Beside the ram of a small hand press runs a rod that stops the ram's plate from turning and lifts the ram by a spring. Take heights from the underside of the press's head, ram raised.

The plate's boss touches that underside and is 12 mm thick, with a hole that narrows from 7 to 6.75 mm downward. The rod must sit fast in it, secured from below with a 1 mm washer and an M5 lock nut 6.2 mm high. Upward it slides through a 7.25 mm hole in the head's 5 mm floor.

The return spring, 10.5 mm outside and 8.3 mm inside, stands on that floor and must be held at 44 mm length. It pushes with 15 N, and with 38 N after the 20 mm stroke, when the rod's top enters an 11.8 mm pocket. The ram's head hangs over the rod at 52.7 mm. We build 30,000 presses a year, with one rod in each.

Forces are small, so a cold-headed rod in C10C, zinc plated, is enough, and heading makes its top in the same operation.

The shank is 7 mm, with 0.25 mm of play in the head's floor. From the plate to the underside of its own head it measures 12 + 5 + 44 = 61 mm, which sets the spring's length. The head is 11 mm across: it covers the spring and still enters the pocket. At 3 mm thick it ends at 52 mm, just under the ram's head.

The lower 12 mm tapers slightly to 6.83 mm, and its last 4 mm is knurled. It slides into the plate's narrowing hole and bites only at the end. Below that, a 10 mm long M5 thread takes washer and nut, which tighten against the rod's shoulder and so don't crush the plate. A slot 1.2 mm wide in the head takes a screwdriver to hold the rod meanwhile.

CAD program (OpenSCAD, mm):

```openscad
// Guide rod, upright: z = 0 is its shoulder, 12 mm below the underside of the press's head with the ram raised.

$fn = 96;

DRAFT = 0.6;
WALL = 3.5;
M5 = 5;
KNURL_L = 4;
UPPER_Z = 60.5;
UPPER_H = 19;
MODE_GAP = 8;
PLATE_T = 7;
PLATE_Z = UPPER_Z + UPPER_H + MODE_GAP;
HEAD_Z = 103;
HEADED_R = 0.6;
ROD_D = 7;
ROD_L = 61;
ROD_HEAD_D = 11;
ROD_HEAD_H = 3;
ROD_THREAD_L = 10;
ROD_SLOT = 1.2;
ROD_SLOT_DEPTH = 1.5;
ROD_Z = PLATE_Z + PLATE_T - WALL;
ROD_SEAT = HEAD_Z - ROD_Z;
eps = 0.01;

function lean(height) = height * tan(DRAFT);

// The steel end is drafted from ROD_D at ROD_SEAT, and parallel next to the shoulder, where the knurl grips.
knurl_r = ROD_D / 2 - lean(ROD_SEAT - KNURL_L);

module rod() {
    rotate_extrude()
        polygon([
            [0, -ROD_THREAD_L],
            [M5 / 2, -ROD_THREAD_L],
            [M5 / 2, 0],
            [knurl_r, 0],  // pressed through the plate; the nut tightens on its shoulder
            [knurl_r, KNURL_L],
            [ROD_D / 2, ROD_SEAT],
            [ROD_D / 2, ROD_L],
            [ROD_HEAD_D / 2, ROD_L],
            for (a = [0 : 360 / $fn : 90])
                [ROD_HEAD_D / 2 - HEADED_R + HEADED_R * cos(a),
                 ROD_L + ROD_HEAD_H - HEADED_R + HEADED_R * sin(a)],
            [0, ROD_L + ROD_HEAD_H]
        ]);
}

module slot() {
    translate([-ROD_HEAD_D / 2 - eps, -ROD_SLOT / 2, ROD_L + ROD_HEAD_H - ROD_SLOT_DEPTH])
        cube([ROD_HEAD_D + 2 * eps, ROD_SLOT, ROD_SLOT_DEPTH + eps]);
}

difference() {
    rod();
    slot();
}
```
